When a track hits a kerb, its front wheel slides back in a fork against a spring. Two stops in each track beam must halt the fork after 18 mm, before the wheel meets the roller behind it. The beam is a steel channel, open below, 124 mm wide inside with 8 mm inner corner radii. Measured from its centre plane and the inside of its roof, the fork's flat cross plate reaches 49 mm to each side and from 0.5 to 51 mm down. The recoil spring, 60 mm in diameter with its axis 32 mm down, must pass between the stops. The spring itself holds 10 kN at that point; allow a further 10 kN of shock, shared by the pair. Mud and water get in. 600 are needed a year.

The stop has to catch the outer edge of the cross plate and leave the spring alone. I make it a flat plate standing across the beam, one on each side, laser-cut from 10 mm S355 and welded to flank and roof.

Its inner edge lies 34 mm from the centre plane, 4 mm clear of the spring. The cross plate reaches 49 mm, so they overlap by 15 mm over nearly the full height. The plate is 28 mm wide and 48 high.

Each stop takes 5 kN about 20.5 mm from the flank. Counting only the 39 mm weld edge on the flank, that is 5,000 x 20.5 / 650 = 158 MPa, which S355 carries without help from the roof weld.

The upper outer corner is cut off by 9 x 9 mm, because a square corner would ride on the channel's 8 mm radius.

The model, in CadQuery:

```python
"""Recoil stop. x runs from the beam's centre plane, y up from the floor; the inside of the beam's roof is at y = 206."""

import cadquery as cq

BEAM_W = 136
BEAM_T = 6
BEAM_TOP = 212
BEAM_IN = BEAM_W / 2 - BEAM_T
RIB_T = 10
SPRING_D = 60


def make_recoil_stop():
    top, half = BEAM_TOP - BEAM_T, SPRING_D / 2 + 4
    return (  # the fork's bridge meets it before the idler meets the front roller
        cq.Workplane("XY")
        .polyline([(half, FORK_NECK + 3), (BEAM_IN, FORK_NECK + 3), (BEAM_IN, top - 9), (BEAM_IN - 9, top), (half, top)])
        .close()
        .extrude(RIB_T)
        .edges("|Z and <X and <Y")
        .fillet(3)
    )


FORK_NECK = 155

result = make_recoil_stop()
```
